A trumpet's bell ends in a thin edge that would dent and cut. The edge is to be turned back over a ring, which this brief asks for.

- The bell is 0.5 mm brass sheet. Its back face ends at a radius of 59.1 mm from the bell's axis, where the wall stands at 72° to that axis.
- Beyond that line 6 mm of sheet is left. It is rolled backward over the ring and must hold it round at least three quarters of a turn.
- The finished rim may be no more than 125 mm across.
- The rim takes knocks of 50 N.
- The ring is soldered in and can't be seen afterwards.
- 400 a year.

I use 2 mm brass wire, bent into a full circle. The strip of sheet sets that size. Rolled round 2 mm wire, the middle of the sheet runs at a radius of 1.25 mm, so 6 mm covers 6 / (2π x 1.25) = 0.76 of a turn. Round 2.5 mm wire it would cover only 0.64.

The wire touches the back face where the flare ends. That puts its centre line at a radius of 59.4 mm, and takes about 373 mm of wire. With the sheet round it the rim comes to 122 mm across.

Brass takes the same solder as the bell and sets up no corrosion against it. The wire needs no finish, as the sheet and the solder close it in.

The model, in OpenSCAD:

```openscad
// Rim wire.

$fn = 96;

STEM_START_D = 14;
BELL_CONE_L = 98;
BELL_CONE_ANGLE = 0.9;
// radius and turn of each arc, out to the rim
BELL_STEM = [[8900, 1.1], [1100, 4]];
BELL_FLARE = [[130, 10], [69, 24], [50, 32]];
JOGGLE_L = 2;
RIM_WIRE_D = 2;

// The distance from the bell's axis and the angle to that axis at the end of the arcs.
function follow_arcs(x, angle, arcs, i = 0) =
    i == len(arcs)
        ? [x, angle]
        : let (radius = arcs[i][0], turn = arcs[i][1])
          follow_arcs(x + radius * (cos(angle) - cos(angle + turn)), angle + turn, arcs, i + 1);

// The end of the outside of the stem's wall.
function stem_end() =
    follow_arcs(STEM_START_D / 2 + BELL_CONE_L * sin(BELL_CONE_ANGLE), BELL_CONE_ANGLE, BELL_STEM);

// The same for the flare, at the rim wire.
function flare_end() =
    let (end = stem_end(), x = end[0], angle = end[1])
    follow_arcs(x + JOGGLE_L * sin(angle), angle, BELL_FLARE);

rim = flare_end();
rim_x = rim[0];
rim_angle = rim[1];
RIM_CENTRE_X = rim_x + cos(rim_angle) * RIM_WIRE_D / 2;

module wire() {
    rotate_extrude($fn = 360)
        translate([RIM_CENTRE_X, 0])
            circle(d = RIM_WIRE_D);
}

wire();
```
